Above the bearing of a lamp's swivel sits a disc that has three jobs: it rubs on the bearing to give friction, it keeps the nut above it from being turned when the lamp is swung, and it drives the end stop. The stem through it is Ø10 with two flats 7.6 apart; the bearing's end, taken as z = 0, is 10.2 inside and 13.6 outside; a wave spring of Ø16 presses from above with 120 N. A loose ring underneath has a 45° lug that stands up to z = 1.5 between radii 8.8 and 11.8, and the disc must be able to go 270° round that lug before it pushes it, with up to 2.5 N·m. We use 100,000 a year.

Flat, keyed and loaded at its edge, this is a stamping: 1.5 mm mild steel, pierced and blanked in one stroke, then zinc plated. Its thickness matches the height that the lug offers.

The hole is 10.2 with flats 7.75 apart. The 0.15 of play lets it drop over the stem, at the price of about 3° over the whole pan. Because it turns with the stem, the spring and nut above it see no relative movement.

The round part is Ø17. That covers the wave spring and still passes inside the lug by 0.3. The tab is 45° wide, because 360 less 45 for the lug and 45 for the tab leaves the 270° asked for. Its straight end lies 11.2 from the axis, and its corners, rounded to 0.75 for the die, stay just within the lug's 11.8.

The model, in OpenSCAD:

```openscad
/* Stop washer. */

$fn = 96;

FIT = 0.15;
SPIGOT_FLATS = 7.6;
PAN_LIMIT = 180;
LUG_ANGLE = 45;
RING_LIMIT = 45;
STOP_D = 17;
STOP_HOLE = 10.2;
STOP_T = 1.5;
TAB_R = 11.2;
TAB_CORNER = 0.75;
TAB_ANGLE = 360 - LUG_ANGLE - 2 * (PAN_LIMIT - RING_LIMIT);

// A triangle from the axis, even about +x.
module wedge(angle, reach) {
    side = reach * tan(angle / 2);
    polygon([[0, 0], [reach, -side], [reach, side]]);
}

// Keyed to the stem, so that panning can't turn the nut; its tab meets the ring's lug
module washer() {
    circle(d = STOP_D);
    offset(r = TAB_CORNER)
        offset(delta = -TAB_CORNER)
            wedge(TAB_ANGLE, TAB_R);
}

module hole() {
    intersection() {
        circle(d = STOP_HOLE);
        square([STOP_D, SPIGOT_FLATS + FIT], center = true);
    }
}

linear_extrude(STOP_T)
    difference() {
        washer();
        hole();
    }
```
